- The end cap of a drone motor's spinning outer rotor; it carries the propeller and should move cooling air through the motor.
- Datum: the top face, where the propeller hub sits. Depths are below it.
- Magnet ring: steel, 70 outside, 67 bore, upper rim at depth 6. The magnets' tops are at depth 8 and their inner radius is 30.5.
- Shaft: ground to 5.98 mm, stands 3 above the top face. The upper bearing's inner ring, 8.9 across, has its top at depth 7, level with a fixed 20 mm boss.
- Coil ends reach up to depth 6 between radii 19 and 28.
- Propeller hub: two M3 screws, 8.5 either side of the axis, reach down to depth 5.5. At right angles to their line, the hub's two arms, 15 wide, lie on the top face out to radius 27.5. On the arms' line, at radius 20, the ends of two M4 blade screws reach down to depth 5.5 too.
- Loads: 50 N upward, 1.8 N m peak, 5,000 rpm.
- 12,000 a year, half for motors that turn clockwise, seen from above, and half for anticlockwise ones; up to 40 °C outdoors.

At 5,000 rpm everything has to run true to the shaft, so the bell is turned from aluminium bar with its bore and its spigot for the magnet ring on one axis. The steel ring carries the flux, which leaves the bell free to be light.

The spigot is 66.96 mm across and about 1.9 long. It centres the ring, which is glued against the shoulder above. The bore is 5.95 for a press on the shaft. A small nose, 8.6 mm across, reaches down to depth 7 and bears on the bearing's inner ring only.

The middle is 6 mm thick out to radius 13, which gives the M3 screws 5.5 mm of thread. At peak torque each carries 1.8 / 0.017 = 106 N. Beyond that the web thins to 2.5 mm and clears the coils by 3.5. Ten slots, 15 x 8.5 in the top face and slanted 25° from the radius, are cut through it by a 6 mm end mill that leans 45° from the axis.

The blade screws' ends pass through two of the slots. The lean leaves a straight way of 8.5 - 2.5 = 6 mm through the web, and the ring of slots is turned 3.4° from the arms' line to centre that way on the screws, with 1 mm clear on each side. The hub's 3.4 mm holes let it turn on its M3 screws, which takes up to 0.2 x 20 / 8.5 = 0.5 of that; a 5 mm mill would leave only 0.3.

The lean makes the bell a fan: between walls parallel to the axis the spokes would have no pitch, and would drive hardly any air through the motor. Each spoke's lower edge leads, so that it drives air up and out. The bell comes in two hands: the program builds the one for clockwise motors, on which the spokes' outer ends trail, and with `clockwise = False` its mirror image for anticlockwise ones. The hub's arms cover most of two slots, so the flow through the other eight is still to be measured on a running motor.

CAD program (CadQuery, mm):

```python
"""Rotor bell. Its top face, the datum, is at z = 41, and z points up. The slots are slanted in plan and lean from the axis, so that the spokes between them are a fan."""

import cadquery as cq

MOTOR_R, YOKE_BORE, YOKE_Z, YOKE_H, BELL_TOP = 35, 67, 21, 14, 41
STATOR_Z = 23
STATOR_H = 10
BELL_HOLLOW_R, BELL_HUB_R, BELL_SPIGOT_R, BELL_WEB = 31.5, 13, 4.3, 2.5
BOSS_TOP = 34
BELL_BORE = 5.95
SCORE_W = 0.8
SCORE_DEPTH = 0.4
SCORES_Z = (18, 35.7)
HUB_POST_Y = 8.5


def spin(points):
    """Revolves a profile of (radius, z) about z."""
    return cq.Workplane("XZ").polyline(points).close().revolve(360, (0, 0, 0), (0, 1, 0))


def score(z):
    return spin([(MOTOR_R - SCORE_DEPTH, z), (MOTOR_R, z), (MOTOR_R, z + SCORE_W), (MOTOR_R - SCORE_DEPTH, z + SCORE_W)])


BELL_HOLES = [(0, side * HUB_POST_Y) for side in (-1, 1)]  # M3, through the hub
milled = True
clockwise = True  # seen from above; False makes the mirror image, for anticlockwise motors

bore, spigot, joint, low = BELL_BORE / 2, YOKE_BORE / 2 - 0.02, YOKE_Z + YOKE_H, STATOR_Z + STATOR_H + 0.1
bell = spin([(bore, low), (spigot - 0.3, low), (spigot, low + 0.3), (spigot, joint), (MOTOR_R, joint), (MOTOR_R, joint + 2),
             (MOTOR_R - 1.5, BELL_TOP - 1.5), (MOTOR_R - 4, BELL_TOP), (bore, BELL_TOP)])
if milled:
    bell = bell.cut(spin([(0, low), (BELL_HOLLOW_R, low), (BELL_HOLLOW_R, BELL_TOP - BELL_WEB), (BELL_HUB_R, BELL_TOP - BELL_WEB), (BELL_HUB_R, joint),
                          (BELL_SPIGOT_R, joint), (BELL_SPIGOT_R, BOSS_TOP), (0, BOSS_TOP)]))
    hand = 1 if clockwise else -1
    slot = (  # the way of a 6 mm end mill, which stops short of the rim below the web
        cq.Workplane("XY")
        .slot2D(15, 6)
        .extrude(5, both=True)
        .rotate((0, 0, 0), (1, 0, 0), -45 * hand)
        .rotate((0, 0, 0), (0, 0, 1), 25 * hand)
        .translate((22.5, 0, BELL_TOP - BELL_WEB / 2))
    )
    for k in range(10):  # each spoke's lower edge leads, and its outer end trails; the 3.4 degrees centre two slots on the blade screws
        bell = bell.cut(slot.rotate((0, 0, 0), (0, 0, 1), 36 * k + 3.4 * hand))
    bell = bell.faces(">Z").workplane(origin=(0, 0, BELL_TOP)).pushPoints(BELL_HOLES).hole(3)
    bell = bell.cut(score(SCORES_Z[1]))

result = bell
```
